- Visible knuckle of an artificial finger. It takes knocks on the back of the hand and hides the joint while the finger bends through 90°, from 5° behind straight to 85°.
- Datum: the knuckle's axis.
- It is fixed to the finger's first bone, on two flat cheeks 6 mm above the axis. They reach 9.6 mm forward and are 11.4 mm apart.
- Between the cheeks stands a fixed metal block, 11 mm wide and rounded to 7.8 mm radius about the axis. Behind the rounding its top runs on flat, 5 mm above the axis. It must never touch the cap.
- The cover of the hand has a hollow round the knuckle, 11.65 mm in radius and 16.5 mm wide. The cover ends 1.5 mm behind the axis.
- Skin contact, sweat and cleaning agents; it should keep its shine.
- 4,000 a year.

Only a shape that is round about the knuckle's axis keeps its gaps as the finger bends, so the cap is a slice of a barrel. Its outside radius is 11.2 mm, 0.45 mm inside the cover's hollow. The hollow below has a radius of 8.1 mm and clears the block's round top by 0.3 mm. The hollow is 12 mm wide, 0.6 mm more than the gap between the cheeks. At 11.4 mm its 0.6 mm corners would meet the block's edges after 0.12 mm of the finger's 0.2 mm sideways play; at 12 mm they keep 0.18 mm free.

That leaves 3.1 mm of metal over the top, where knocks land. Wide shoulders of 6.5 mm radius leave no edge at the sides to catch on cloth; there the wall thins to about 0.9 mm. The underside is flat at 6 mm and bridges both cheeks, to which it is bonded, so no screw shows.

The cap hides the joint through the whole bend only with a longer cover. From a cover that ends 1.5 mm behind the axis, the cap's rear edge comes out at 47°. At 85° a gap of 7.1 mm then lies open behind it, which shows the block and can pinch cloth or skin as the finger opens. The cap can't reach further back: with the finger 5° behind straight, a sharp rear edge would pass only 0.15 mm above the block's flat top. A 45° bevel blunts that edge and widens the 0.15 mm to 0.22 mm. So the cover's designer is asked to bring the cover to 7 mm ahead of the axis, with the same hollow. At 85° it still overlaps the cap's rear edge by 1.2 mm, and from above the joint stays hidden. The longer cover lies over the cap's top: with the finger straight, only the front 2.5 mm of the cap still shows, and knocks from above land on the cover first. So its new part, 8.5 mm long, must be of tough nylon, 1.7 mm thick. It is an arch, whose lower edges lie about 3.5 mm below the middle of its section. Even if the cover behind it doesn't give, it bends through the 0.45 mm gap at a strain of 3 × 3.5 × 0.45 / 8.5² = 6.5%, which tough nylon stands without breaking, and then rests on the cap, which takes the knock.

Stainless 316 stands sweat and cleaning agents and takes a polish. The doubly curved outside and the hollow would be slow to mill, and 4,000 a year pay for a wax tool. The cap is investment-cast with its gate on the hidden seat, and then polished.

CAD program (CadQuery, mm):

```python
"""Knuckle cap. A polished dome that bridges the first segment's fork. It takes knocks, and covers the block as the finger bends, with a hand cover that reaches 7 ahead of the axis."""

import cadquery as cq

HEAD_R = 7.8
KNUCKLE_DOME, DOME_SEAT = (11.2, 7.8, 6.5), 6  # radius, half width and shoulder of the polished cap
ROOM_HALF = 6  # 0.3 more than the fork's, so that the corners clear the block when the finger moves sideways
REAR_BEVEL = 8.7  # radius about z, at the seat, where the rear edge's bevel starts


def knuckle_barrel(r, half, shoulder):
    """A barrel about y with rounded shoulders."""
    return (
        cq.Workplane("XY")
        .moveTo(0, -half)
        .lineTo(r - shoulder, -half)
        .tangentArcPoint((shoulder, shoulder))
        .lineTo(r, half - shoulder)
        .tangentArcPoint((-shoulder, shoulder))
        .lineTo(0, half)
        .close()
        .revolve(360, (0, 0, 0), (0, 1, 0))
    )


def knuckle_dome():
    below = cq.Workplane("XY", origin=(0, 0, -12)).rect(24, 24).extrude(DOME_SEAT + 12)
    return knuckle_barrel(*KNUCKLE_DOME).cut(below)


def knuckle_room():
    return knuckle_barrel(HEAD_R + 0.3, ROOM_HALF, 0.6)


def rear_bevel():
    """A cone of 45 degrees that blunts the rear edge, which passes close above the block."""
    rear = cq.Workplane("XY", origin=(-8, 0, DOME_SEAT - 2)).rect(8, 24).extrude(6)
    return (
        cq.Workplane("XZ")
        .polyline([(REAR_BEVEL - 1, DOME_SEAT - 1), (REAR_BEVEL + 3, DOME_SEAT - 1), (REAR_BEVEL + 3, DOME_SEAT + 3)])
        .close()
        .revolve(360, (0, 0, 0), (0, 1, 0))
        .intersect(rear)
    )


result = knuckle_dome().cut(knuckle_room()).cut(rear_bevel())
```
